- Rear half of a patient's hand control; 400 a year. Datum: the seam plane, and the middle of the end where the cord enters.
- The front half is 180 mm long, 64 mm wide at the cord and about 90 mm at the head. Its rim has an inner rebate 1.5 mm deep, from half its 2.4 mm wall inward.
- Four 2.9 x 9.5 mm tapping screws go into posts that end at the seam: 22 mm to each side at 16 mm, and 34 mm at 170 mm.
- A card reader hangs 5.4 mm below the seam, from 128 to 168 mm. Cards, 54 mm wide, enter at the head just below the seam; the front half has no opening for them.
- A 2 mm end panel carries the cord, 3.6 mm inside the end. Its 41 x 15 mm window is centred 4 mm below the seam; the panel laps it by 1.2 mm all round.
- Held in the hand; drinks get spilled on it.

A closed, rounded shell with posts and guides calls for moulding, and ABS suits a part that is held and wiped. The wall is 2.4 mm to match the front, with 3° of draft on the sides.

A lip 1.3 mm high stands on the inner half of the rim and enters the front's rebate, so a spill has to climb over it everywhere but at the end panel, which covers its own window, and at the card slot. The shell is 15 mm deep at the cord and about 29 mm at the head, which clears the reader easily.

A 9.5 mm screw can't reach from the outside. Each one sits in a 6 mm well whose seat is 3 mm below the seam, which leaves 6.5 mm of thread in the front's post. The wells are formed from outside, within 8.6 mm posts.

Two slotted posts hold the end panel, so it needs no screws. At the head the rim is cut 55 mm wide and 1.6 mm deep, which makes the card slot. The cut takes the lip away too, so a bare slot would let a drink run in there and reach the reader. Two strips of soft closed-cell silicone sponge, 60 mm long and 3 mm thick, close it from behind, glued to the inside of the end wall, one in each half. This half's reaches from 4 to 0.4 mm below the seam. The front's is asked of that half's designer, from 5 mm above the seam to 1.2 mm below it. A gauge laid on the rim sets the height of each. With the halves closed they press together by 0.8 mm, of which strips cut to ±0.3 mm can use up 0.6, and the slit between them lies where the card goes in. Pouring water over the head, with a card in and without, still has to show that the slit keeps it out.

The part in CadQuery (millimetres):

```python
"""Pendant back."""

import math
import cadquery as cq

PENDANT_OUTLINE = [(32, 0, 7), (36, 82, 40), (45, 110, 40), (44, 180, 9)]
PENDANT_BOTTOM, PENDANT_WEDGE, PENDANT_WALL, PENDANT_EDGE = 15, 4.5, 2.4, 3
LIP_H = 1.3
PANEL_SIZE = (41, 15)
PANEL_Y = 3.6
PANEL_Z = -4
PANEL_T = 2
PANEL_LAP = 1.2
PENDANT_SCREWS = [(side * x, y) for x, y in ((22, 16), (34, 170)) for side in (-1, 1)]
CARD_SLOT = (55, 1.6)  # for an ISO 7816 card; a strip of sponge glued behind it in each half is meant to keep spills out


def tan(angle):
    return math.tan(math.radians(angle))


def bosses(d, start, end, draft=0.6):
    """At each screw: a round boss or core pin that is d across at start and widens toward end."""
    height = abs(end - start)
    cone = cq.Solid.makeCone(
        d / 2, d / 2 + height * tan(draft), height, cq.Vector(0, 0, start), cq.Vector(0, 0, -1)
    )
    return cq.Workplane("XY").pushPoints(PENDANT_SCREWS).eachpoint(lambda loc: cone.moved(loc))


def pendant_plan(inset):
    """The pendant's outline, drawn in by inset, ready to extrude."""
    points = [(x, y) for x, y, _ in PENDANT_OUTLINE]
    points += [(-x, y) for x, y in reversed(points)]
    face = cq.Face.makeFromWires(
        cq.Wire.makePolygon([cq.Vector(x, y, 0) for x, y in points], close=True)
    )
    for _, y, radius in PENDANT_OUTLINE:
        face = face.fillet2D(radius, [v for v in face.Vertices() if abs(v.Y - y) < 1e-5])
    wire = face.outerWire()
    wires = wire.offset2D(-inset, "intersection") if inset else [wire]
    return cq.Workplane("XY").newObject(wires).toPending()


def pendant_body(inset):
    """The back's half, which deepens toward the head."""

    def floor(y):
        return inset - PENDANT_BOTTOM - y * tan(PENDANT_WEDGE)

    below = (
        cq.Workplane("YZ")
        .polyline([(-20, floor(-20)), (-20, -60), (200, -60), (200, floor(200))])
        .close()
        .extrude(60, both=True)
    )
    return (
        pendant_plan(inset)
        .extrude(-32, taper=3)
        .cut(below)
        .faces("<Z")
        .edges()
        .fillet(PENDANT_EDGE - inset)
    )


def panel_opening():
    width, height = PANEL_SIZE
    low, high = PANEL_Z - height / 2, PANEL_Z + height / 2
    return (
        cq.Workplane("XZ")
        .polyline([
            (-width / 2, low), (width / 2, low), (width / 2 + 0.3, 0),
            (width / 2, high), (-width / 2, high), (-width / 2 - 0.3, 0),
        ])
        .close()
        .extrude(4, both=True)
    )


def panel_guides():
    """Two slotted posts hold the end panel behind its opening."""
    half, reach = PANEL_SIZE[0] / 2 + PANEL_LAP, PENDANT_WALL - PENDANT_BOTTOM - 1.2
    t = 2.2
    wide = t + 2 * abs(reach) * tan(0.6)
    depth = PANEL_SIZE[1] / 2 + PANEL_LAP - PANEL_Z + 0.1
    slot = (
        cq.Workplane("XY", origin=(0, PANEL_Y + PANEL_T / 2, 0))
        .rect(2 * half + 0.5, PANEL_T + 0.3)
        .extrude(-depth, taper=0.6)
    )
    return (
        cq.Workplane("XZ", origin=(0, 1.8, 0))
        .polyline([
            (half - t / 2, 0), (half + t / 2, 0),
            (half + wide / 2, reach), (half - wide / 2, reach),
        ])
        .close()
        .extrude(-(PANEL_Y + PANEL_T + 1.6 - 1.8))
        .mirror("YZ", union=True)
        .cut(slot)
    )


def pendant_seam(outer, inner, height):
    """A band round the seam between two insets, for the back's lip."""
    return pendant_plan(outer).extrude(height).cut(pendant_plan(inner).extrude(height))


WELL_SEAT = -3

posts = pendant_body(PENDANT_WALL / 2).intersect(bosses(8.6, 0, -35))
screw_holes = cq.Workplane("XY").pushPoints(PENDANT_SCREWS).circle(3.2 / 2).extrude(5, both=True)
card_slot = cq.Workplane("XY", origin=(0, PENDANT_OUTLINE[-1][1], 0)).box(CARD_SLOT[0], 8, 2 * CARD_SLOT[1])

back = (
    pendant_body(0)
    .cut(pendant_body(PENDANT_WALL))
    .union(posts)
    .union(panel_guides())
    .union(pendant_seam(PENDANT_WALL / 2 + 0.15, PENDANT_WALL, LIP_H))
    .cut(bosses(6, WELL_SEAT, -35))
    .cut(screw_holes)
    .cut(panel_opening())
    .cut(card_slot)
)

result = back
```
